- A small steel pallet, rocked quickly to and fro by a star wheel, limits the walking speed of a wind-up toy. This shaft carries it.
- Measured from the motor's mid-plane, the two bearing plates have their inner faces at ±4.5 mm and are 0.61 thick, with 1.6 mm holes.
- The pallet is 1.52 thick with a 2.15 mm bore, and must sit from 1.75 to 3.27 to line up with the star wheel.
- The pallet must stay fixed to the shaft under a few N mm that reverses with every tooth.
- Friction should be low and steady, because it changes the speed. A drop of oil is allowed.
- A leg moves outside each plate, its inner face 7.2 mm from the mid-plane.
- One per toy, 50,000 a year.

Friction torque grows with pivot radius, so the pivots are thin: 1.5 mm in the 1.6 mm holes. They reach to ±5.6, through the plates and well short of the leg. Shoulders at ±4.4 leave 0.2 mm of end float.

The pallet is pressed on a 2.2 mm knurled seat, 0.05 mm over its bore, which holds against the reversing load without a key or a rivet. A 3 mm collar starts at 3.27. The pallet is pushed against it, so its place is set by the shaft and not by the press operator. The seat is 1.8 mm long, a little longer than the pallet is thick, and starts with a lead-in. The rest of the shaft is 2.0 mm, so the pallet slides freely until it reaches the seat.

All these steps are round and coaxial, so the shaft is cold headed from C10C wire and then knurled.

CAD program (CadQuery, mm):

```python
"""Pallet shaft."""

import cadquery as cq

LEAD_IN = 0.3
PLATE_IN, FLOAT = 4.5, 0.1
SHOULDER_AT = PLATE_IN - FLOAT
SPINDLE_D = 2
SEAT_D = 2.2
SEAT_L = 1.8
PIVOT_D = 1.5
PIVOT_END = 5.6
PALLET_T = 1.52
PALLET_Z = 1.75

seat_end = PALLET_Z + PALLET_T
shoulder_d = SEAT_D + 0.8

seat = seat_end - SEAT_L

# Half section: radius, z
profile = [
    (0, -PIVOT_END),
    (PIVOT_D / 2 - LEAD_IN, -PIVOT_END),
    (PIVOT_D / 2, -PIVOT_END + LEAD_IN),
    (PIVOT_D / 2, -SHOULDER_AT),
    (SPINDLE_D / 2, -SHOULDER_AT),
    (SPINDLE_D / 2, seat),
    (SEAT_D / 2, seat + LEAD_IN),
    (SEAT_D / 2, seat_end),
    (shoulder_d / 2, seat_end),
    (shoulder_d / 2, SHOULDER_AT),
    (PIVOT_D / 2, SHOULDER_AT),
    (PIVOT_D / 2, PIVOT_END - LEAD_IN),
    (PIVOT_D / 2 - LEAD_IN, PIVOT_END),
    (0, PIVOT_END),
]

result = cq.Workplane("XZ").polyline(profile).close().revolve(360, (0, 0, 0), (0, 1, 0))
```
